We need the piece that holds a rover's battery down. The pack weighs 3.2 kg and is 120 mm wide. Two posts with M5 threads in their tops stand beside it, 132 mm apart, and end 2 mm above the pack. A 3 mm foam pad, 114 x 32 mm, goes between your part and the pack and should be squeezed into those 2 mm. Terminals and a fuse begin 21 mm from the posts' centre line on one side, so stay short of them. Allow for jolts of 5 g upward, about 157 N. It sits inside a closed body and must come off from above when the battery is changed. 100 a year.

The load is small, but the span between the posts is 132 mm and the part must stay flat to keep the foam squeezed. A flat strip 40 mm wide and 2 mm thick would see 157 x 132/4 = 5.2 N m, or 194 MPa, right at the yield of 5052-H32. So I turn up a lip along each long edge, 12 mm high in all, and the stress drops to about 35 MPa. The lips point away from the pack, which leaves a flat face for the pad.

It is laser-cut and folded from 2 mm sheet, then clear-anodised. The 40 mm width stops 1 mm short of the fuse. At 150 mm long it reaches 9 mm past each post. The two 6 mm holes give the M5 screws some play for the posts' position, and the screw heads sit between the lips, open from above.

The part in build123d (millimetres):

```python
"""Battery strap."""

from math import hypot
from build123d import *

SHEET = 2
THICK = 3
BATTERY_POST_X = 66
STRAP_W = 40
HANDS = (-1, 1)
ON_BASE = (Align.CENTER, Align.CENTER, Align.MIN)


def bend_of(plane, a, b, angle, t, r):
    """The axis of a bend along a to b of a sheet on plane, and the plane of the flange, which lies left of that line."""
    a, b = plane.from_local_coords(a), plane.from_local_coords(b)
    along = (b - a).normalized()
    reach = t + r if angle > 0 else -r
    normal = plane.z_dir.rotate(Axis((0, 0, 0), along), angle)
    centre = a + plane.z_dir * reach
    return Axis(centre, along if angle > 0 else -along), Plane(centre - normal * reach, x_dir=along, z_dir=normal)


def slab(plane, points, t, radius=0, rounded=None, mode=Mode.ADD):
    """A polygon on plane, t thick; the corners listed in rounded (all, if None) get the radius."""
    with BuildSketch(plane) as outline:
        Polygon(*(points if sum(a[0] * b[1] - a[1] * b[0] for a, b in zip(points, [*points[1:], points[0]])) > 0 else points[::-1]), align=None)
        if radius:
            chosen = [Vector(*p) for k, p in enumerate(points) if rounded is None or k in rounded]
            fillet([v for v in outline.vertices() if any((Vector(v) - p).length < 0.01 for p in chosen)], radius)
    extrude(outline.sketch, amount=t, dir=plane.z_dir, mode=mode)


def span(x0, x1, y0, y1):
    return [(x0, y0), (x1, y0), (x1, y1), (x0, y1)]


def fold(plane, a, b, angle, t, r=None):
    """A bend along the edge a to b; gives the plane of what follows it."""
    axis, after = bend_of(plane, a, b, angle, t, r or t)
    a, b, up = plane.from_local_coords(a), plane.from_local_coords(b), plane.z_dir * t
    revolve(Face(Wire.make_polygon([a, b, b + up, a + up])), axis, abs(angle))
    return after


def flange(plane, a, b, angle, t, length, corner=0):
    after = fold(plane, a, b, angle, t)
    slab(after, span(0, hypot(b[0] - a[0], b[1] - a[1]), 0, length), t, corner, (2, 3))
    return after


def rod(d, z0, z1, places=((0, 0),), mode=Mode.ADD):
    with Locations(*places), Locations((0, 0, z0)):
        Cylinder(d / 2, z1 - z0, align=ON_BASE, mode=mode)


def bore(d, z0, z1, places=((0, 0),)):
    rod(d, z0, z1, places, Mode.SUBTRACT)


def pierce(places, d):
    """Holes through the sheet that lies at these places."""
    bore(d, -THICK - 1, THICK + 1, places)


def channel(across, along, lip):
    """A tray with a lip turned up at each end of x."""
    x, y = across / 2 - 2 * SHEET, along / 2
    slab(Plane.XY, span(-x, x, -y, y), SHEET)
    return [flange(Plane.XY, (s * x, s * y), (s * x, -s * y), 90, SHEET, lip, 4) for s in HANDS]


with BuildPart() as strap:
    channel(STRAP_W, 2 * BATTERY_POST_X + 18, 8)
    pierce([(0, s * BATTERY_POST_X) for s in HANDS], 6)

result = strap.part
```
